- Purpose: close the gap to the floor behind a robot vacuum's roller, so that thrown dirt is caught and drawn in.
- Datum: floor z = 0; y to the rear from the roller's axis, which is 20 mm up.
- Roller bristles reach a radius of 20.6 mm.
- Holder: a removable frame, z = 7 to 9.5, whose opening ends at y = 20.5. Its upper side has a recess 1 mm deep, from y = 19.5 to 27.7 and 156.4 mm long.
- From y = 22.5 rearward, the robot's flat underside closes that recess at z = 9.5.
- The robot drives both ways over hard floors, rugs and strips 6 mm high; the piece must yield and recover, and not drag on a hard floor.
- Yearly need: 200,000.

The recess and the floor gap call for an angle: a flange to be held and a lip to hang down. The section is constant, so it is extruded in EPDM and cut to 156 mm, 0.2 mm short of the recess at each end.

The flange is 7 mm wide and 1 mm thick. It fills the recess flush, so the underside of the robot holds it down over its whole length. But the recess is open toward the roller, and a strip that the robot backs over pulls the lip that way, so the flange is also glued to the frame.

The lip is 1.5 mm thick and hangs against the rear edge of the opening. It ends 0.5 mm above the floor, which stops most grit without rubbing. Below the frame 6.5 mm hangs free to fold. Over a 6 mm strip only 1 mm is left under the frame for the 1.5 mm lip, so folded back it is squeezed; that needs a test. Its front face stands 19 mm behind the axis; at its top, the nearest point, it is √(19² + 10.5²) = 21.7 mm away, 1.1 mm clear of the bristles. That holds only while the lip hangs. When the robot backs over a 6 mm strip, the 8 mm of lip below the flange fold forward, to about 12 mm behind the axis, where the bristles sweep down to 20 − √(20.6² − 12²) = 3.3 mm above the floor. There they strike the lip, so the test must include backing over the strip with the roller turning.

The part in CadQuery (millimetres):

```python
"""Wiper."""

import cadquery as cq

UNDER = 9.5

WIPER_ENDS = (-78, 78)
WIPER_T = 1.5
WIPER_Z = 0.5
WIPER_FLANGE = 7
WIPER_SEAT = 1
WIPER_SECTION = [(-WIPER_T, WIPER_Z), (0, WIPER_Z), (0, UNDER - WIPER_SEAT), (WIPER_FLANGE, UNDER - WIPER_SEAT), (WIPER_FLANGE, UNDER), (-WIPER_T, UNDER)]


def make_wiper():
    """An extruded angle: its flange lies between the frame and the robot's underside.
    Here x runs to the rear from the rear edge of the frame's opening, y is the height above the floor, and z runs along the roller."""
    z0, z1 = WIPER_ENDS
    return cq.Workplane("XY").workplane(offset=z0).polyline(WIPER_SECTION).close().extrude(z1 - z0)


result = make_wiper()
```
